Two upright bearing blocks on a pedestal share a shaft that pushes up to 30 kN along its axis, either way. Each block is 42 mm thick, with its shaft 150 mm above the sole and two M16 bolts in the middle of the sole's width. One block alone would be tipped by all of the thrust. A member between them has to make the pair share it.

- Gap between the blocks: 140 mm, varying slightly once they are bolted down. A peeled washer of about 1 mm takes up the difference.
- Each block has a hole for an M16 × 50 screw, 70 mm above the sole; the screw passes 26 mm of block.
- The member goes in from the side, after the blocks are fixed.
- Moving parts above come within 33 mm of the line between the holes.
- Twelve a year, indoors.

Left alone, one block would take 30 kN × 150 mm = 4.5 kN m on a sole only 21 mm either side of its bolts. That is 107 kN for each of the two. Tied together, the blocks take about half each.

The stay is a round C45 bar, 40 mm in diameter, turned to 139 mm so that it slips into the gap with its washer. The washer is peeled to fit, and tightening the screws then doesn't bend the blocks. Round bar needs no turning to position, and it leaves 13 mm to the moving parts.

Each end is tapped M16, 28 mm deep; the screw enters 24 mm, or 23 at the washer's end. To pass on half the tipping from 70 mm above the sole, the stay carries 30 × 75/70 = 32 kN. Round the thread about 1,055 mm² remains, so that is 30 MPa. The diameter is there for broad, square end faces, which hold the blocks upright. Edges have 1 mm chamfers.

The part in FreeCAD (millimetres):

```python
"""Centre stay. Drawn upright, with its axis along z and its middle at z = 0; between the blocks it lies level, 70 mm above their soles."""

import FreeCAD as App
import Part
from FreeCAD import Vector

BLOCK_BOLT = 16
STAY_D = 40
STAY_THREAD = 28
STAY_SHIM = 1  # a laminated washer, peeled to the gap that the bolted blocks leave
LEAD_IN = 1  # chamfer round the bar's two ends
CENTRE_GAP = 140
METRIC = {4: (0.7, 3.3, 4.5, 7, 4, 3), 5: (0.8, 4.2, 5.5, 8.5, 5, 4), 6: (1, 5, 6.6, 10, 6, 5), 8: (1.25, 6.8, 9, 13, 8, 6),
          10: (1.5, 8.5, 11, 16, 10, 8), 12: (1.75, 10.2, 13.5, 18, 12, 10), 16: (2, 14, 17.5, 24, 16, 14)}


def tapped(d, depth):
    """Blind tapped holes, drilled three pitches deeper than their thread."""
    pitch, core = METRIC[d][:2]
    drilled = depth + 3 * pitch
    thread = Part.makeCylinder(d / 2, depth, Vector(0, 0, -depth))
    drill = Part.makeCylinder(core / 2, drilled, Vector(0, 0, -drilled))
    return thread.fuse(drill).removeSplitter()


gap = CENTRE_GAP

length = gap - STAY_SHIM
stay = Part.makeCylinder(STAY_D / 2, length, Vector(0, 0, -length / 2))
stay = stay.makeChamfer(LEAD_IN, [e for e in stay.Edges if isinstance(e.Curve, Part.Circle)])

top_hole = tapped(BLOCK_BOLT, STAY_THREAD).translated(Vector(0, 0, length / 2))
bottom_hole = top_hole.rotated(Vector(0, 0, 0), Vector(1, 0, 0), 180)
stay = stay.cut(top_hole).cut(bottom_hole)

result = stay.removeSplitter()
Part.show(result)
```
